- Inside a square steel tube, this part takes the four M8 screws that hold a wheel bearing housing on the outside.
- The tube measures 80 mm outside, with 4 mm walls and an inner corner radius of 4 mm.
- Screws: on a 70 mm circle, at 45 degrees to the tube's edges. They reach 9 mm past the wall's inner face.
- In the centre of that circle the wall has a 58 mm hole. A coupling of 55 mm diameter goes in through it, and turns up to 3 mm from the wall's inner face.
- It goes in through the tube's open end; no spanner reaches inside.
- That end lies 45 mm from the circle's centre. A plug closes it afterwards, and reaches 6 mm into the tube along its walls.
- Wheel loads pull on each screw with up to 1.4 kN.
- 400 a year.

Four loose nuts can't be held in a closed tube, and a 4 mm wall is too thin for an M8 thread. One plate with four threads solves both: it slides in and can't spin.

It is 8 mm thick, which gives each screw one diameter of thread and lets the tip just show. The 1.4 kN is then small beside the screw's own preload. The width is 64 mm, the flat between the tube's inner corners, so the plate lies flush on the wall and doesn't ride up on the radii. The length is 76 mm, which ends 1 mm short of the plug.

A 58 mm hole matches the one in the wall and clears the coupling by 1.5 mm all round. It leaves only 2 mm of steel beside each thread on the inner side, which I accept because the other sides have 3 mm or more. Laser cut from S235, tapped, and zinc plated.

CAD program (FreeCAD, mm):

```python
"""Nut plate."""

import math
import FreeCAD as App
import Part
from FreeCAD import Vector

ARM = 80
ARM_CORNER = 8
REDUCER_PCD = 70
HOUSING_PILOT = 58
NUT_PLATE_T = 8


def circle_of(radius, count, z=0, first=45):
    """Spots on a pitch circle about z."""
    angles = [math.radians(first + 360 * k / count) for k in range(count)]
    return [Vector(radius * math.cos(a), radius * math.sin(a), z) for a in angles]


ARM_BOLTS = circle_of(REDUCER_PCD / 2, 4)

length = 76
width = ARM - 2 * ARM_CORNER
plate = Part.makeBox(length, width, NUT_PLATE_T, Vector(-length / 2, -width / 2, 0))
corners = [e for e in plate.Edges if e.BoundBox.ZLength > NUT_PLATE_T / 2]
plate = plate.makeFillet(4, corners)

holes = [Part.makeCylinder(HOUSING_PILOT / 2, NUT_PLATE_T + 2, Vector(0, 0, -1))]
for spot in ARM_BOLTS:
    holes.append(Part.makeCylinder(8 / 2, NUT_PLATE_T + 2, spot - Vector(0, 0, 1)))

result = plate.cut(holes)
Part.show(result)
```
